This part ends the shoulder travel of a robot arm. It rides on the rim of the lower arm's round hub and runs against a fixed pin.

- Hub: cast aluminium, 124 mm radius. A flat-floored pocket may be cut to 114 mm from the shoulder axis. Its floor has two M8 threads, 16 mm apart along the rim.
- Pin: its centre is 144 mm from the axis. Its head is 28 mm in diameter, 36 with its polyurethane sleeve, and covers 10 mm of width, from the part's middle plane to one side.
- The face that is struck must lie 17 mm from the part's radial centre line, to set the end of travel.
- One part serves each end of travel, and they are struck from opposite sides.
- Blow: up to 40 kN in a crash.
- Oily workshop air; 600 a year.

Both ends of travel can use the same block if it is symmetrical, so it can't be fitted back to front either; only its counterbores must face outward. It is 34 mm along the rim, which puts a striking face 17 mm out on each side, and 28 mm wide, so 8.5 of the head's 10 mm land on the flat between its rounded corners.

The block is 38 mm high. The pocket's wall takes the push, and the screws keep the block from tipping. The pin strikes about 26 mm above the pocket's floor. The counterbores are 9 mm deep and end at 29 mm, so the blow lands below them.

At the rim 40 kN acts on a lever of 17 mm. With the two screw holes and the rounded corners taken off, the section modulus is about 4,500 mm3, which gives 151 MPa. Mild steel, at 225 in this thickness, is enough. The block is milled from flat bar and zinc plated, and its 5.5 mm corners let an end mill cut the pocket.

The model, in FreeCAD:

```python
"""Stop block. z = 0 is the pocket's floor, 114 mm from the shoulder axis; z points away from that axis, and y runs along the rim."""

import FreeCAD as App
import Part
from FreeCAD import Vector

M8_CLEAR = 9

STOP_BLOCK, STOP_CORNER, STOP_SCREWS, STOP_SINK = (28, 34), 5.5, [(0, -8), (0, 8)], (14, 9)
ARM_STOP_HEIGHT = 38

height = ARM_STOP_HEIGHT
length, width = STOP_BLOCK

block = Part.makeBox(length, width, height, Vector(-length / 2, -width / 2, 0))
corners = [e for e in block.Edges if e.BoundBox.ZLength > height / 2]
block = block.makeFillet(STOP_CORNER, corners)

d, depth = STOP_SINK
for x, y in STOP_SCREWS:
    block = block.cut(Part.makeCylinder(M8_CLEAR / 2, height, Vector(x, y, 0)))
    block = block.cut(Part.makeCylinder(d / 2, depth, Vector(x, y, height - depth)))

result = block
Part.show(result)
```
